A wire feeder rides on the elbow of a welding robot, on a 100 mm wide, 50 mm high rail. Design what joins the two.

Measure from the rail's rear end, its underside and the housing's centreline. The housing is 140 mm wide; the rail's middle lies 15.5 mm left of the centreline. Each side of the rail has M6 rivet nuts at 25 and 165 mm, 25 mm up, with heads 1.5 mm proud. The feeder's insulating pad, 116 by 72 mm, is centred 112 mm forward and 107 mm up, nose up by 10° and turned 35° to the right. Its four screws come from below in 12 mm bushes, 42 mm fore and aft and 18 mm to each side of the pad's centre, and need 16 mm below the seat. Feeder and valve weigh 3.6 kg, about 90 N with the arm's jerk, acting 110 mm above the seat. Loose cables need tying. 1,500 a year.

A channel, open below, gives the feeder a flat seat and stands on both sides of the rail, all from one blank. I cut it from 3 mm S235 and make two bends of 3 mm inside radius.

Strength is no worry: 90 N at 110 mm is 10 N m, and the 180 mm long top has a section modulus of 180 × 3² / 6 = 270 mm³, so about 37 MPa.

The tilt is cut into the legs, 82 mm long at the rear and 114 in front, so their lower edges run level. At 140 mm wide the channel is flush with the housing. Its left leg then rests on the rivet nut heads, and the right one stands 31 mm off, on spacer sleeves. Four 7 mm holes take the M6 screws.

The top has four 12.5 mm holes for the bushes. Each leg has a slot and an 8 mm hole for cable ties.

CAD program (build123d, mm):

```python
"""Feeder bracket. Drawn with its top on z = 0, from its rear edge.

The places of rail and bracket count from the elbow's axis, 180 mm ahead of the rail's rear end and 200 mm below its underside."""

import math
from typing import NamedTuple
from build123d import *

FORE = (1, 0, 0)
LEFT = (0, 1, 0)
RIGHT = (0, -1, 0)
UP = (0, 0, 1)
STOCK = 3  # a cutter starts so far above the face
LEAD = 0.5  # lead-in chamfer of seats and spigots
PITCH = {3: 0.5, 4: 0.7, 5: 0.8, 6: 1, 8: 1.25, 10: 1.5, 12: 1.75}
CLEAR = {3: 3.4, 4: 4.5, 5: 5.5, 6: 6.6, 8: 9, 10: 11, 12: 13.5}


def side(y):
    """Sketch plane with coordinates (x, z); it extrudes to the robot's right."""
    return Plane.XZ.offset(-y)


def front(x):
    """Sketch plane with coordinates (y, z); it extrudes forward."""
    return Plane.YZ.offset(x)


def frame(at, out, turn=0):
    """A place whose z points along out."""
    return Location(Plane(at, x_dir=LEFT if out[0] else FORE, z_dir=out)) * Rot(0, 0, turn)


def polar(radius, angle, centre=(0, 0)):
    return centre[0] + radius * math.cos(math.radians(angle)), centre[1] + radius * math.sin(math.radians(angle))


def disc(d, *centres):
    with BuildSketch() as sketch:
        with Locations(*centres or [(0, 0)]):
            Circle(d / 2)
    return sketch.sketch


def outline(*corners):
    """A polygon; a third number rounds that corner."""
    points = [corner[:2] for corner in corners]
    clockwise = sum(a[0] * b[1] - a[1] * b[0] for a, b in zip(points, points[1:] + points[:1])) < 0
    with BuildSketch() as sketch:
        Polygon(*(points[::-1] if clockwise else points), align=None)
        for u, v, *radius in corners:
            if radius:
                fillet(sketch.vertices().sort_by_distance((u, v, 0))[0], radius[0])
    return sketch.sketch


def stadium(u0, r0, u1, r1):
    """Two circles on the first axis and their tangents."""
    angle = math.degrees(math.acos((r0 - r1) / (u1 - u0)))
    with BuildSketch() as sketch:
        with BuildLine():
            nose = ThreePointArc(polar(r1, -angle, (u1, 0)), (u1 + r1, 0), polar(r1, angle, (u1, 0)))
            tail = ThreePointArc(polar(r0, angle, (u0, 0)), (u0 - r0, 0), polar(r0, -angle, (u0, 0)))
            Line(nose @ 1, tail @ 0)
            Line(tail @ 1, nose @ 0)
        make_face()
    return sketch.sketch


def turned(*profile, mode=Mode.ADD):
    """Revolves corners (r, z) about Z."""
    return revolve(Plane.XZ * outline(*profile), Axis.Z, mode=mode)


class Holes(NamedTuple):
    """Like holes: their mouths, and the way out of the metal."""
    kind: str  # drill, ream, tap, pocket (flat floor) or seat (a fit, with a lead-in)
    mouths: list
    out: tuple
    d: float
    depth: float
    through: bool = False
    fine: float = 0  # pitch of a fine thread

    @property
    def pitch(self):
        return self.fine or PITCH[self.d]

    def places(self, lift=0):
        return [frame(mouth, self.out) * Pos(0, 0, lift) for mouth in self.mouths]

    def lifted(self, lift):
        return [tuple(place.position) for place in self.places(lift)]

    def clearance(self, thickness):
        """The holes of the piece that is screwed onto these threads."""
        return Holes("drill", self.lifted(thickness), self.out, CLEAR[self.d], thickness, True)


def machine(*features):
    """Cuts holes into the piece being built; a blind thread is drilled three pitches deeper."""
    for holes in features:
        r, depth = holes.d / 2, holes.depth + (2 if holes.through else 0)
        mouth = [(r + LEAD, STOCK), (r + LEAD, 0), (r, -LEAD)] if holes.kind == "seat" else [(r, STOCK)]
        floor = [(r, -depth), (0, -depth)]
        if holes.kind == "tap" and not holes.through:
            core, end = r - holes.pitch / 2, depth + 3 * holes.pitch
            floor = [(r, -depth), (core, -depth), (core, -end), (0, -end)]
        with BuildPart(mode=Mode.PRIVATE) as tool:
            turned((0, STOCK), *mouth, *floor)
        add([place * tool.part for place in holes.places()], mode=Mode.SUBTRACT)


ELBOW_TOP = 200
ELBOW_HALF = 70
RAIL_Y = 15.5
RAIL_WIDTH = 100
RAIL_HEIGHT = 50
RAIL_WALL = 3
BRACKET_AT, BRACKET_TILT, BRACKET_LENGTH, BRACKET_LEG, BRACKET_T, BRACKET_BEND = (-186, 0, 286), 10, 180, 82, 3, 3
BRACKET_PLACE = Pos(BRACKET_AT) * Rot(0, -BRACKET_TILT, 0)
BRACKET_FRONT_LEG = BRACKET_LEG + BRACKET_LENGTH * math.tan(math.radians(BRACKET_TILT))
FEEDER_AT = (120, 0, 0)
FEEDER_YAW = -35
FEEDER_FEET = [(u, v) for u in (-42, 42) for v in (-18, 18)]
FEEDER_PLACE = Pos(FEEDER_AT) * Rot(0, 0, FEEDER_YAW)
RIVET_NUT_D = 9
RAIL_SIDE_HOLES = [Holes("drill", [(x, RAIL_Y + out[1] * RAIL_WIDTH / 2, ELBOW_TOP + RAIL_HEIGHT / 2) for x in (-155, -15)], out, RIVET_NUT_D, RAIL_WALL, True) for out in (RIGHT, LEFT)]
BRACKET_HOLES = [tuple((BRACKET_PLACE.inverse() * Pos(mouth)).position)[::2] for mouth in RAIL_SIDE_HOLES[0].mouths]
BUSH_HOLE = 12.5
FEEDER_HOLES = Holes("drill", [tuple((FEEDER_PLACE * Pos(u, v)).position) for u, v in FEEDER_FEET], UP, BUSH_HOLE, BRACKET_T, True)
BRACKET_SLOT, BRACKET_TIE, BRACKET_TIE_Z, BRACKET_TIE_D = (40, 70), 165, -22, 8  # for cable ties, in each leg


def bracket_ties(v):
    r = BRACKET_TIE_D / 2
    return Pos(0, v) * (stadium(BRACKET_SLOT[0], r, BRACKET_SLOT[1], r) + disc(2 * r, (BRACKET_TIE, 0)))


inner, foot, bend = ELBOW_HALF - BRACKET_T, -BRACKET_FRONT_LEG, BRACKET_BEND + BRACKET_T
with BuildPart() as bracket:
    extrude(front(0) * outline((-ELBOW_HALF, foot), (-ELBOW_HALF, 0, bend), (ELBOW_HALF, 0, bend), (ELBOW_HALF, foot),
                               (inner, foot), (inner, -BRACKET_T, BRACKET_BEND), (-inner, -BRACKET_T, BRACKET_BEND), (-inner, foot)), BRACKET_LENGTH)
    extrude(side(0) * outline((0, -BRACKET_LEG), (BRACKET_LENGTH, foot), (0, foot)), ELBOW_HALF, both=True, mode=Mode.SUBTRACT)
    extrude(side(0) * disc(CLEAR[6] + 0.4, *BRACKET_HOLES), ELBOW_HALF, both=True, mode=Mode.SUBTRACT)
    extrude(side(0) * bracket_ties(BRACKET_TIE_Z), ELBOW_HALF, both=True, mode=Mode.SUBTRACT)
    machine(FEEDER_HOLES)

result = bracket.part
```
